- Purpose: the fixed axle on which one leg of a small walking robot rocks, up to 10° each way.
- Datum: the face of a 6 mm acrylic rib, which has an M3 thread on the hinge axis.
- Leg: acrylic, nominally 6 mm thick but up to 6.6, with its middle 7 mm in front of the rib. Its reamed bore is 6.0 mm, with a 0.4 mm lead-in at 45° on each face.
- An M3 screw with a washer 9 mm across comes from the front, through the axle into the rib. Tightening it must not clamp the leg.
- Load: 19 N across the axis at the middle of the leg, from a knock on the foot.
- Runs dry and indoors, against acrylic that oil or solvent could craze.
- 40 a year.

Acetal slides dry on acrylic, so the hinge needs no oil that might craze the leg. Forty round pieces a year are quickly turned from rod.

The axle is a journal with a collar. The journal is 5.92 mm in diameter, 0.08 under the bore, and 6.7 long. That is 0.1 more than the thickest leg, so the washer clamps the axle and never the leg. A nominal 6 mm leg has 0.7 mm of end play.

To centre the leg 7 mm from the rib, the whole piece is 10.35 mm long, of which the collar takes 3.65. At 11 mm across, the collar gives the screw a broad seat on the rib and the leg a shoulder.

The 3.1 mm hole locates closely on the M3 screw and leaves a wall of 1.4 in the journal. A knock presses the bearing with only 19 / (5.92 x 5.2) = 0.6 MPa between the bore's lead-ins. A 0.5 mm radius eases the step to the collar.

The model, in FreeCAD:

```python
"""Hinge spacer. An acetal stub axle: its collar is screwed against the rib at z = 0, and the leg turns on its journal."""

import math

import FreeCAD as App
import Part
from FreeCAD import Vector

THICK = 6
THICK_MOST = 1.1 * THICK  # the leg's sheet is bought to a tenth of its thickness, and the journal takes that
M3_FIT = 3.1
LEAD_IN = 0.4
RIB_Y = 14  # the rib's front face; RIB_Y and MIDDLE_Y count rearward from the leg's servo shaft, 14 mm in front of the rib
MIDDLE_Y = 7  # middle of the leg's thickness
HINGE_BOSS = 11
HINGE_BORE = 6
JOURNAL_D, JOURNAL_L, JOURNAL_ROOT_R = HINGE_BORE - 0.08, THICK_MOST + 0.1, 0.5
SPACER_L = RIB_Y - MIDDLE_Y + JOURNAL_L / 2

collar = SPACER_L - JOURNAL_L
root_start = Vector(JOURNAL_D / 2 + JOURNAL_ROOT_R, 0, collar)
root_end = Vector(JOURNAL_D / 2, 0, collar + JOURNAL_ROOT_R)
sag = JOURNAL_ROOT_R * (1 - math.sqrt(0.5))
root_middle = Vector(JOURNAL_D / 2 + sag, 0, collar + sag)

outline = Part.makePolygon([
    root_end,
    Vector(JOURNAL_D / 2, 0, SPACER_L - LEAD_IN),
    Vector(JOURNAL_D / 2 - LEAD_IN, 0, SPACER_L),
    Vector(M3_FIT / 2, 0, SPACER_L),
    Vector(M3_FIT / 2, 0, 0),
    Vector(HINGE_BOSS / 2, 0, 0),
    Vector(HINGE_BOSS / 2, 0, collar - LEAD_IN),
    Vector(HINGE_BOSS / 2 - LEAD_IN, 0, collar),
    root_start,
])
root = Part.Arc(root_start, root_middle, root_end).toShape()
section = Part.Face(Part.Wire(outline.Edges + [root]))
spacer = section.revolve(Vector(0, 0, 0), Vector(0, 0, 1), 360)

result = spacer
Part.show(result)
```
